When a robot's dust bin slides home, its filter must seal against a steel wall with the blower behind it. This part makes that seal.

- Filter flange: flat, 92 mm across, with a 44 mm opening.
- Wall: flat, with air slots inside a 45 mm circle on the same axis.
- Gap between flange and wall with the bin home: 2.8 mm.
- Closing force: the door presses the bin with about 50 N, shared with a second seal of 1,900 mm² face area.
- Suction: up to 8 kPa, with fine dust on the bin's side.
- The bin moves straight along the axis and is taken out at each emptying; the seal must recover every time.
- Needed: 300 a year.

Little force is available, so the ring must be soft and not too wide. I use soft closed-cell EPDM foam, 4 mm thick. The 2.8 mm gap squeezes it by 30 percent, enough to follow small errors in both faces.

The hole is 46 mm, just outside the circle of air slots, so that no foam hangs in the stream. The outside is 70 mm. That makes a 12 mm wide seal of about 2,190 mm². Its share of the 50 N is 27 N, or 12 kPa, in the range where such foam gives way by a quarter; the squeeze is to be tested on the first bins. A ring as wide as the whole flange would have 2.3 times the area and ask for 62 N, more than the door gives.

The foam is bonded to the wall, where it stays when the bin comes out. A steel-rule die cuts both circles in one stroke.

The model, in CadQuery:

```python
"""Filter gasket."""

import cadquery as cq

FILTER_GASKET_T = 4

d = 70
wall = 12
length = FILTER_GASKET_T

result = (
    cq.Workplane("XY")
    .circle(d / 2)
    .circle(d / 2 - wall)
    .extrude(length)
)
```
